Keep the robot's battery from sliding when the bumpers take a hit. The battery is 181 long, 76 wide and 167 high, weighs 5.9 kg and stands on a tray. A webbing strap 1.5 thick goes round it, through slots in the tray and under that, and runs up both long faces. Students lift the battery straight out between matches, so nothing may close over it.

Four posts rise 60 from the tray, with M5 threads in their tops, at ±80 along and ±52 across from the battery's centre. A chassis plate stands 102 from that centre at one end, and the computer 115 at the other.

Reckon with 5 g in any level direction, about 290 N. One robot is built a year.

An open frame round the battery holds it in every level direction and leaves the top free. The posts put it 60 up. That is still about 22 below the battery's middle, so a 5 g hit across the width tips it over the frame with 6.4 N m, and its weight holds back only 2.2. The strap must do the rest, and be pulled tight for every match. It is one flat piece of 3 mm 5052-H32, cut by laser, with 5.5 holes over the posts.

The window is 183 × 81. That is the battery plus 2, and across the width also two thicknesses of strap, so the strap can stay in place. Such battery cases are moulded to about ±1: with only 0.6 of play, one of 182 × 77 would jam by 0.4 each way. Now it has 1 to spare.

Outside it measures 199 × 122. The chassis plate limits the length and leaves 2.5 there, so the end bars are only 8 wide. A 290 N hit spread over one of them, taken as a simple beam of 81 span, gives 2.9 N m and about 92 MPa. The alloy yields near 190. The long bars are 20.5 wide because they reach out to the posts.

The part in FreeCAD (millimetres):

```python
"""Battery cradle, drawn in the robot's x and y: the battery's centre is at (-145, 203). The underside, which lies on the posts, is z = 0."""

import FreeCAD as App
import Part
from FreeCAD import Vector

SHEET = 3
CLEAR = {3: 3.4, 4: 4.5, 5: 5.5, 6: 6.6, 8: 9}  # clearance holes
BATTERY = (181, 76, 167)
BATTERY_AT = (-145, 203)
CRADLE_POSTS = (80, 52)
STRAP = (25, 1.5)
CRADLE_PLAY = 2  # battery cases are moulded to about 1 either way


def around(centre, offsets):
    return [(centre[0] + u, centre[1] + v) for u, v in offsets]


CRADLE_SCREWS = around(BATTERY_AT, [(i * CRADLE_POSTS[0], j * CRADLE_POSTS[1]) for i in (-1, 1) for j in (-1, 1)])


def rounded_plate(centre, length, width, radius):
    """A plate of the sheet's thickness with rounded corners, centred in x and y."""
    plate = Part.makeBox(length, width, SHEET, Vector(centre[0] - length / 2, centre[1] - width / 2, 0))
    corners = [e for e in plate.Edges if abs(e.CenterOfMass.z - SHEET / 2) < 1e-6]
    return plate.makeFillet(radius, corners)


def holes(diameter, centres):
    """Cutters for round holes through the sheet."""
    return [Part.makeCylinder(diameter / 2, SHEET + 2, Vector(x, y, -1)) for x, y in centres]


cradle = rounded_plate(BATTERY_AT, BATTERY[0] + 18, 2 * CRADLE_POSTS[1] + 18, 6)
cradle = cradle.cut(rounded_plate(BATTERY_AT, BATTERY[0] + CRADLE_PLAY, BATTERY[1] + 2 * STRAP[1] + CRADLE_PLAY, 1.5))
cradle = cradle.cut(holes(CLEAR[5], CRADLE_SCREWS))

result = cradle
Part.show(result)
```
